A replaceable rubber suction cup needs a rigid disc that holds it on a machine's hollow M12 × 1.75 stem and passes on its air and its pull, 83 N rated and 249 N at most, at up to 200 °C. With the cup's inner floor as z = 0, its free socket is 59 mm across up to the rim at z = 10 mm, opening to 61.6 mm at the mouth, and widened to 63 mm between z = 0 and 3 mm, with a 2.2 mm slant at 45° in the floor corner; the rubber seals when stretched by 1 to 2% and is changed by hand. Above 140 °C, or swollen by oil, that stretch is gone, so the cup for such loads also pinches the flange: its floor rises 0.4 mm towards the slant, which leaves a height of 2.6 mm there. The stem comes in on the axis from the rim side and seals with a washer of 19 mm outside diameter, the disc may weigh 90 g, and 5,000 are needed a year.

The rubber's stretch sets the diameters. A 60 mm body and a 64 mm flange are each 1 mm over the free socket, a stretch of 1.6 to 1.7%. The flange is 3 mm high and stands 2 mm proud, so the socket wall closes behind it.

At 200 °C the rubber has outgrown the aluminium by about 2.5%, more than the stretch, and the flange's height seals instead. It is 0.4 mm more than the 2.6 mm that the cup for hot loads leaves it, and some 0.3 mm of that squeeze remains at 200 °C.

A 2.2 mm bevel leaves a 59.6 mm front face, which enters the 61.6 mm mouth by itself when the cup is pushed on. The flange's upper edge is rounded 0.3 mm to spare the rubber.

The disc is 10 mm high, level with the rim. Its flat back starts at the 14 mm countersink, so the 19 mm washer gets a seat 2.5 mm wide. The 8.7 mm of whole thread sees about 1.5 MPa at 249 N.

The volume is 27.8 cm³. That is 75 g in aluminium 6061-T6, while steel would weigh 218 g. Every surface is round about one axis, so the disc is turned from 65 mm bar in two chuckings, then anodised.

CAD program (CadQuery, mm):

```python
"""Support. Flanged disc with the central thread, through which the air is drawn."""

import cadquery as cq

BODY_D = 60
SUPPORT_H = 10
FLANGE_D = 64
FLANGE_H = 3
FLANGE_BEVEL = 2.2  # on the front edge, leads the flange through the socket's mouth
FLANGE_EDGE_R = 0.3
FLANGE_ROOT_R = 0.5
BACK_CHAMFER = 0.2
STEM_D = 12
STEM_SINK_BACK_D = 14
STEM_SINK_FRONT_D = 12.6

# The air is drawn through the stem, so the disc needs no other port
support = (
    cq.Workplane("XZ")
    .moveTo(0, 0)
    .lineTo(FLANGE_D / 2 - FLANGE_BEVEL, 0)
    .lineTo(FLANGE_D / 2, FLANGE_BEVEL)
    .lineTo(FLANGE_D / 2, FLANGE_H - FLANGE_EDGE_R)
    .tangentArcPoint((FLANGE_D / 2 - FLANGE_EDGE_R, FLANGE_H), relative=False)
    .lineTo(BODY_D / 2 + FLANGE_ROOT_R, FLANGE_H)
    .tangentArcPoint((BODY_D / 2, FLANGE_H + FLANGE_ROOT_R), relative=False)
    .lineTo(BODY_D / 2, SUPPORT_H - BACK_CHAMFER)
    .lineTo(BODY_D / 2 - BACK_CHAMFER, SUPPORT_H)
    .lineTo(0, SUPPORT_H)
    .close()
    .revolve(360, (0, 0, 0), (0, 1, 0))
    .faces(">Z")
    .workplane(origin=(0, 0, 0))
    .cskHole(STEM_D, STEM_SINK_BACK_D, 90)
    .faces("<Z")
    .workplane(origin=(0, 0, 0))
    .cskHole(STEM_D, STEM_SINK_FRONT_D, 90)
)

result = support
```
